A drone's centre wing bends on two carbon strips, each 8 mm wide. Please design what joins them and carries the shear between them: 204 N at 66 mm from the centre, at 4 g.

Datum: the aircraft's centreline and the wing's chord plane. The strips' facing sides lie 17 mm above and 7.4 mm below that plane out to 66 mm, and 15.7 mm above and 6.1 mm below it at the ends, 513 mm out. From 66 mm outward the wing rises by 1°.

An 18 mm tube runs just behind, its front 1.1 mm behind the strips' middle. Ribs cross at 69 and 510 mm (6 mm thick) and at 163, 311 and 336 mm (3 mm), with a 22 mm boom socket between the last two. Tube, ribs and upper strip are already in place, so the piece has to come in from below. Dry, 45 °C. 100 a year.

The shear is small: 204 N over a depth of 24 mm and a thickness of 2 mm is 4 MPa. Birch plywood bears that, bonds well to carbon and is laser-cut in one flat piece from end to end, about 1,025 mm, so there is no joint at the most loaded place.

Its top and bottom edges follow the strips, with 0.08 mm left for epoxy. At 2 mm it also fits in front of the tube with 0.1 mm to spare, and is bonded along it.

Because the ribs are there first, the web is a comb. It is notched from above at every rib, down to a 3 mm back that keeps it in one piece, and its teeth rise between the ribs. Shear passes each notch through the bond to the rib's faces and through the tube. One wide notch spans the boom socket and both its ribs. The ribs lean with the 1° of dihedral, so the notches widen upward to let the teeth enter straight from below.

The model, in build123d:

```python
"""Centre spar web."""

import math
from typing import NamedTuple
from build123d import *

LEFT, RIGHT = -1, 1
SIDES = (LEFT, RIGHT)
TOP, BOTTOM = 1, -1
BOND = 0.15  # epoxy line between a skin and what it covers
WING_SKIN = 1
EDGE = 0.7  # half the thickness of a trailing edge
PLY = 3
THICK_PLY = 6
WEB = 2


class Side(NamedTuple):
    """One face of an aerofoil, in chords: a curve from the nose that runs out in a straight slope."""
    nose: float
    crest: tuple
    handle: float
    straight: float
    slope: float


class Panel(NamedTuple):
    """A straight-tapered panel from y0 to y1, with the x of its leading and trailing edge at both ends."""
    y0: float
    y1: float
    lead: tuple
    trail: tuple
    upper: Side
    lower: Side
    skin: float


WING_Z, INCIDENCE, DIHEDRAL = 266.6, 3, 1
SADDLE_Y = 66
JOINT_Y, JOINT_GAP, TIP_Y = 447, 0.3, 1334
WING_UPPER = Side(0.05, (0.17, 0.11), 0.5, 0.7, 0.16)
WING_LOWER = Side(0.02, (0.06, 0.04), 0.22, 0.36, math.tan(math.radians(INCIDENCE)))  # its straight rear lies level when the wing is set at its incidence
CENTRE = Panel(BOND, JOINT_Y - JOINT_GAP, (15, 3), (284, 236), WING_UPPER, WING_LOWER, WING_SKIN)
OUTER = Panel(JOINT_Y + JOINT_GAP, TIP_Y - BOND, (3, -6), (236, 138), WING_UPPER, WING_LOWER, WING_SKIN)
SPAR_X = 74
SPAR_D = 18
SPAR_WEB_X = SPAR_X - SPAR_D / 2 - 0.1 - WEB / 2  # the web's middle: its rear face is 0.1 in front of the tube that it is bonded along
CAP_THICK = {CENTRE: 2, OUTER: 1}
COMB_BACK = 3
JOINER_LENGTH = 300
BOOM_Y = 323
BOOM_Z = 276.5
BOOM_SCREW_X = 139
SOCKET_D = 22
WING = Pos(0, 0, WING_Z) * Rot(0, INCIDENCE, 0)
HALF = WING * Pos(0, SADDLE_Y, 0) * Rot(DIHEDRAL, 0, 0)
BOOM = Pos(0, BOOM_Y, BOOM_Z)
BOOM_SPAN = (HALF.inverse() * BOOM * Pos(BOOM_SCREW_X, 0, 0)).position.Y
ROOT_RIB = (CENTRE, CENTRE.y0 + THICK_PLY / 2, THICK_PLY)
GEAR_RIB = (CENTRE, 97, PLY)
INNER_BOOM_RIB = (CENTRE, BOOM_SPAN - SOCKET_D / 2 - 0.1 - PLY / 2, PLY)
OUTER_BOOM_RIB = (CENTRE, BOOM_SPAN + SOCKET_D / 2 + 0.1 + PLY / 2, PLY)
END_RIB = (CENTRE, CENTRE.y1 - THICK_PLY / 2, THICK_PLY)
JOINT_RIB = (OUTER, OUTER.y0 + THICK_PLY / 2, THICK_PLY)
SLEEVE_RIB = (OUTER, JOINT_Y + (JOINER_LENGTH - THICK_PLY) / 2, THICK_PLY)
MIDDLE_RIB, OUTER_RIB, LAST_RIB = ((OUTER, y, PLY) for y in (800, 1010, 1222))
WING_RIBS = (ROOT_RIB, GEAR_RIB, INNER_BOOM_RIB, OUTER_BOOM_RIB, END_RIB, JOINT_RIB, SLEEVE_RIB, MIDDLE_RIB, OUTER_RIB, LAST_RIB)


def point(frame, x=0.0, y=0.0, z=0.0):
    return (frame * Pos(x, y, z)).position


def between(y, y0, y1, values):
    return values[0] + (values[1] - values[0]) * (y - y0) / (y1 - y0)


def curve(points):
    return Edge.make_spline(points, parameters=list(range(len(points))))


def lines(*points):
    return [Edge.make_line(a, b) for a, b in zip(points, points[1:])]


def rounded_outline(corners):
    """A closed outline through (x, y, radius)."""
    with BuildSketch() as outline:
        Polygon(*[c[:2] for c in corners], align=None)
        for x, y, radius in corners:
            if radius:
                fillet(outline.vertices().sort_by_distance((x, y, 0))[0], radius)
    face = outline.face()
    return face if face.normal_at().Z > 0 else -face


def chord_at(panel, y):
    return between(y, panel.y0, panel.y1, panel.lead), between(y, panel.y0, panel.y1, panel.trail)


def foil_points(panel, face, lead, trail, inset=0.0, steps=12):
    """(x, height) along the curved front of one face, inset from the outside."""
    side, chord = panel.upper if face == TOP else panel.lower, trail - lead
    net = [(0, 0), (0, side.nose), side.crest, *[(x, (1 - x) * side.slope) for x in (side.handle, side.straight)]]
    net = [Vector(lead + x * chord, z * chord + (EDGE if z else 0)) for x, z in net]
    points = []
    for k in range(steps + 1):
        row = net
        while len(row) > 2:
            row = [a + (b - a) * (k / steps) for a, b in zip(row, row[1:])]
        at, way = row[0] + (row[1] - row[0]) * (k / steps), (row[1] - row[0]).normalized()
        points.append((at.X + inset * way.Y, at.Y - inset * way.X))
    return points


def slope_height(panel, face, trail, x, inset=0.0):
    """Height of the straight rear of one face."""
    slope = (panel.upper if face == TOP else panel.lower).slope
    return EDGE + slope * (trail - x) - inset * math.hypot(1, slope)


def foil_height(panel, face, x, y, inset=0.0):
    lead, trail = chord_at(panel, y)
    points = foil_points(panel, face, lead, trail, inset, 60)
    for (x0, z0), (x1, z1) in zip(points, points[1:]):
        if x <= x1:
            return face * between(x, x0, x1, (z0, z1))
    return face * slope_height(panel, face, trail, x, inset)


def web_height(panel, face, y):
    """Where the spar's web meets a cap."""
    return min((foil_height(panel, face, SPAR_WEB_X + s * WEB / 2, y, panel.skin + BOND + CAP_THICK[panel] + 0.08) for s in SIDES), key=abs)


SPAR_ENDS = {CENTRE: (0, CENTRE.y1), OUTER: (OUTER.y0, LAST_RIB[1] + PLY / 2)}


def stations(y0, y1, count=4):
    return [between(k, 0, count, (y0, y1)) for k in range(count + 1)]


def web_notches(panel):
    """A spar's web comes up from below between the ribs; one notch spans the boom's socket and both its ribs."""
    spans = [(y - thick / 2, y + thick / 2) for p, y, thick in WING_RIBS if p == panel and abs(y - BOOM_SPAN) > SOCKET_D]
    spans += [(INNER_BOOM_RIB[1] - PLY / 2, OUTER_BOOM_RIB[1] + PLY / 2)] * (panel == CENTRE)
    lean = math.tan(math.radians(DIHEDRAL)) * (panel == CENTRE)  # the centre's ribs lean with the dihedral
    outline = lambda y0, y1, z: rounded_outline([(y0 - 0.1, z, 0), (y1 + 0.1 + lean * COMB_BACK, z, 0), (y1 + 0.1 + lean * (40 - z + COMB_BACK), 40, 0), (y0 - 0.1, 40, 0)])
    return [outline(y0, y1, web_height(panel, BOTTOM, y0) + COMB_BACK) for y0, y1 in spans]


tilt = Pos(SADDLE_Y, 0) * Rot(0, 0, DIHEDRAL)
top, bottom = ([point(tilt, y, web_height(CENTRE, face, y)) for y in stations(*SPAR_ENDS[CENTRE])] for face in (TOP, BOTTOM))
with BuildPart() as piece:
    with BuildSketch(Plane.YZ):
        add(Face(Wire([curve(top), curve(bottom), *lines(top[-1], bottom[-1]), *lines(bottom[0], Vector(0, bottom[0].Y), Vector(0, top[0].Y), top[0])])))
        add([tilt * notch for notch in web_notches(CENTRE)], mode=Mode.SUBTRACT)
        mirror(about=Plane.YZ)
    extrude(amount=WEB / 2, both=True)

result = piece.part
```
